The visible housing of a desk ornament holds a glass cube (25 ± 0.2 mm, no visible clip), whose axis is x = y = 0; z counts from the lower rim. The cube's underside lies at z = 12 over a 23.4 mm lit square, whose gasket is pressed at z = 11; tray and board enter from below (28.34 mm wide, y = -14.17 to 19.6, notched round the screws), with a USB-C socket, 8.94 x 3.26 mm, centred at z = 3.27, mouth at y = 20.8, for plug bodies of 12.35 x 6.5 mm. The cover brings 1.6 mm screws at (±12.4, 17.95), meets the housing there at z = 4, and has tabs 3 x 0.9 mm at x = ±3, z = 0.7 to 1.6, tips at y = -14.82, and flanges 23.6 mm long to x = ±14.6, topped at z = 1.2, which take 20 N from the cube; 20,000 a year, one side core, no joint in front.

At 20,000 a year and with a clean front to show, I mould it in ABS, with 1.2 mm walls, a 1.5 mm top and 1 degree of draft.

The cube stands in a socket 2 mm deep, 25.4 mm square below its lead-in, which leaves a gap all round for clear adhesive, since no clip may show. Eight ribs, 25.1 mm across, centre it and crush under a 25.2 mm cube. The seat is 1 mm thick, so its underside lands at z = 11 and presses the gasket. Its 23.6 mm window just clears the lit square. A sloped collar ties the seat to the top wall and keeps the mould's ridge beside it stout.

Rebates 0.3 mm deep in the side walls end in shoulders 0.1 mm above the cover's flanges. These bear on 9.5 mm²: 20 N gives 2.1 MPa.

The tab pockets lie in line with the 13 mm gap under the USB port, so one side core makes the port, its recess and both pockets. The screw bosses run into the rear corners.

CAD program (CadQuery, mm):

```python
"""Shell."""

import math
import cadquery as cq

CUBE = 25
LEDGE = 3  # beside and before the cube
BASE_W = CUBE + 2 * LEDGE
BASE_D = 36.5
BASE_H = 14
BASE_R = 2.5
EDGE_R = 0.5
DRAFT = 1  # the walls lean in toward the top
WALL, TOP_T = 1.2, 1.5
ROOT_R = 0.3
LEAD_IN = 0.3
FRONT_Y = -BASE_W / 2
REAR_Y = FRONT_Y + BASE_D
MID_Y = (FRONT_Y + REAR_Y) / 2
CEILING_Z = BASE_H - TOP_T
SLOPE = math.tan(math.radians(DRAFT))
FLARE = SLOPE * BASE_H / 2  # the rim stands out so far beyond the sizes at half height
SINK = 2
SOCKET, SOCKET_R = CUBE + 0.4, 0.4  # the gap is the cube's glue line
SEAT_T, SEAT_R = 1, 0.2  # the root radius lies clear under the cube's bevel
WINDOW, WINDOW_R = 23.6, 0.5  # through the seat, just clear of the screen's lit square
COLLAR, COLLAR_R, COLLAR_DRAFT = 26.7, 1, 12  # hangs the seat from the top wall; its slope keeps the mould's ridge stout
RIB_SPAN, RIB_PITCH = CUBE + 0.1, 16  # two ribs a side centre the cube, and crush under the largest (25.2)
RIB_R, RIB_H, RIB_DRAFT = 0.4, 1.4, 3
SCREW_D = 1.6
SCREW_X, SCREW_Y = 12.4, 17.95
SCREWS = [(-SCREW_X, SCREW_Y), (SCREW_X, SCREW_Y)]
PILOT_D = 1.25
CLEAR_D = 1.8
BOSS_D = 2 * SCREW_D
BOSS_Z = 4  # where the cover meets the bosses
BOSS_DRAFT = 0.5
BOSS_WEB_R = 0.5
COVER_T = 1.2
PLAY = 0.1
TAB_X, TAB_W, TAB_T = 3, 3, 0.9
TAB_Z = 0.7
TAB_REACH = 0.4  # into the front wall
REBATE, REBATE_L = 0.3, 24  # in both side walls: their shoulders pass a push on the cube to the cover, round the screen
BOARD_Z = 4.9
CUBE_Z = BASE_H - SINK
SEAT_Z = CUBE_Z - SEAT_T
USB_H = 3.26
USB_MOUTH_Y = REAR_Y - 0.2
USB_Z = BOARD_Z - USB_H / 2
PORT_W, PORT_H = 9.4, 3.7
GAP_W = 13  # below the port the wall is open, for the cover's tongue
SPOT_H, SPOT_R = 7, 1.5  # round the port the wall is sunk level with the mouth, for plug bodies to 12.35 x 6.5


def rounded_rect(width, depth, radius):
    """A rectangle with rounded corners."""
    return cq.Sketch().rect(width, depth).vertices().fillet(radius)


def plan(inset=0.0):
    """The base's outline at the rim, drawn in by inset."""
    grow = FLARE - inset
    outline = rounded_rect(BASE_W + 2 * grow, BASE_D + 2 * grow, BASE_R + grow)
    return cq.Workplane("XY", origin=(0, MID_Y, 0)).placeSketch(outline)


def square(z, size, radius):
    """A rounded square at height z, centred on the cube."""
    return cq.Workplane("XY", origin=(0, 0, z)).placeSketch(rounded_rect(size, size, radius))


def rear_corner(radius, reach):
    """The right rear corner at the ceiling: rounded by radius about the screw, and running reach past it toward the walls."""
    return (
        cq.Workplane("XY", origin=(0, 0, CEILING_Z))
        .moveTo(SCREW_X, SCREW_Y - radius)
        .lineTo(SCREW_X + reach, SCREW_Y - radius)
        .lineTo(SCREW_X + reach, SCREW_Y + reach)
        .lineTo(SCREW_X - radius, SCREW_Y + reach)
        .lineTo(SCREW_X - radius, SCREW_Y)
        .tangentArcPoint((SCREW_X, SCREW_Y - radius), relative=False)
        .close()
    )


def from_front(y):
    """An upright plane at y, with x and z as its axes; it extrudes toward the front."""
    return cq.Workplane("XZ", origin=(0, y, 0))


def port_opening():
    """The USB port, and the gap below it through which the socket goes in."""
    return (
        cq.Sketch()
        .push([(0, USB_Z)])
        .slot(PORT_W - PORT_H, PORT_H)
        .reset()
        .push([(0, USB_Z / 2)])
        .rect(GAP_W, USB_Z)
        .reset()
        .clean()
    )


def plug_spot():
    """The outline of the shallow recess in which the plug's body stands."""
    height = USB_Z + SPOT_H / 2
    return (
        cq.Sketch()
        .push([(0, height / 2)])
        .rect(GAP_W, height)
        .reset()
        .vertices(">Y")
        .fillet(SPOT_R)
    )


def tab_pockets():
    """The two pockets in the front wall that the cover's tabs hook into."""
    return (
        cq.Workplane("XY", origin=(0, FRONT_Y - FLARE + WALL - TAB_REACH - PLAY, TAB_Z))
        .pushPoints([(side * TAB_X, 0) for side in (-1, 1)])
        .box(TAB_W + 4 * PLAY, WALL, TAB_T + 2 * PLAY, centered=(True, False, False))
    )


def rebate_plan():
    """The outline from one side wall's rebate to the other's."""
    return cq.Workplane("XY").rect(BASE_W + 2 * (FLARE - WALL + REBATE), REBATE_L)


def shell_room():
    """The room inside the shell, round its two screw bosses and the collar of the cube's socket."""
    boss = rear_corner(BOSS_D / 2, BOSS_D).extrude(BOSS_Z - CEILING_Z, taper=BOSS_DRAFT)
    room = plan(WALL).extrude(CEILING_Z, taper=DRAFT).cut(boss).cut(boss.mirror("YZ"))
    # Round where the bosses meet the walls, then all round the ceiling
    room = (
        room.edges()
        .filter(lambda e: math.isclose(e.Center().z, (BOSS_Z + CEILING_Z) / 2, abs_tol=PLAY))
        .edges("<X or >X or >Y")
        .fillet(BOSS_WEB_R)
    )
    room = room.faces(">Z").edges().fillet(ROOT_R)
    room = room.cut(square(SEAT_Z, COLLAR, COLLAR_R).extrude(CEILING_Z - SEAT_Z, taper=-COLLAR_DRAFT))
    # Lead-in at the mouth, for the tray and the cover
    room = room.union(plan(WALL - LEAD_IN).extrude(2 * LEAD_IN, taper=45))
    room = room.union(rebate_plan().extrude(COVER_T + PLAY, taper=DRAFT))
    for x, y in SCREWS:
        pilot = (
            cq.Workplane("XZ", origin=(x, y, BOSS_Z))
            .polyline(
                [
                    (0, 0),
                    (CLEAR_D / 2, 0),
                    (PILOT_D / 2, LEAD_IN),
                    (PILOT_D / 2, CEILING_Z - BOSS_Z),
                    (0, CEILING_Z - BOSS_Z),
                ]
            )
            .close()
            .revolve(360, (0, 0, 0), (0, 1, 0))
        )
        room = room.union(pilot)
    return room


shell = plan().extrude(BASE_H, taper=DRAFT).faces(">Z").edges().fillet(EDGE_R)
shell = shell.cut(shell_room())

# Socket for the cube, with its centring ribs and the window in its seat
shell = shell.cut(square(BASE_H, SOCKET, SOCKET_R).extrude(-SINK, taper=DRAFT))
shell = shell.faces(">Z").wires(cq.selectors.LengthNthSelector(0)).edges().chamfer(LEAD_IN)
shell = shell.edges(
    cq.selectors.BoxSelector((-CUBE, -CUBE, CUBE_Z - PLAY), (CUBE, CUBE, CUBE_Z + PLAY))
).fillet(SEAT_R)
ribs = (
    cq.Workplane("XY", origin=(0, 0, CUBE_Z))
    .rarray(RIB_SPAN + 2 * RIB_R, RIB_PITCH, 2, 2)
    .circle(RIB_R)
    .rarray(RIB_PITCH, RIB_SPAN + 2 * RIB_R, 2, 2)
    .circle(RIB_R)
    .extrude(RIB_H, taper=RIB_DRAFT)
)
shell = shell.union(ribs)
shell = shell.cut(square(CUBE_Z, WINDOW, WINDOW_R).extrude(-SEAT_T, taper=DRAFT))

# USB port and tab pockets
shell = shell.cut(from_front(REAR_Y + WALL).placeSketch(port_opening()).extrude(3 * WALL))
shell = shell.cut(from_front(USB_MOUTH_Y).placeSketch(plug_spot()).extrude(-WALL))
shell = shell.cut(tab_pockets())

result = shell
```
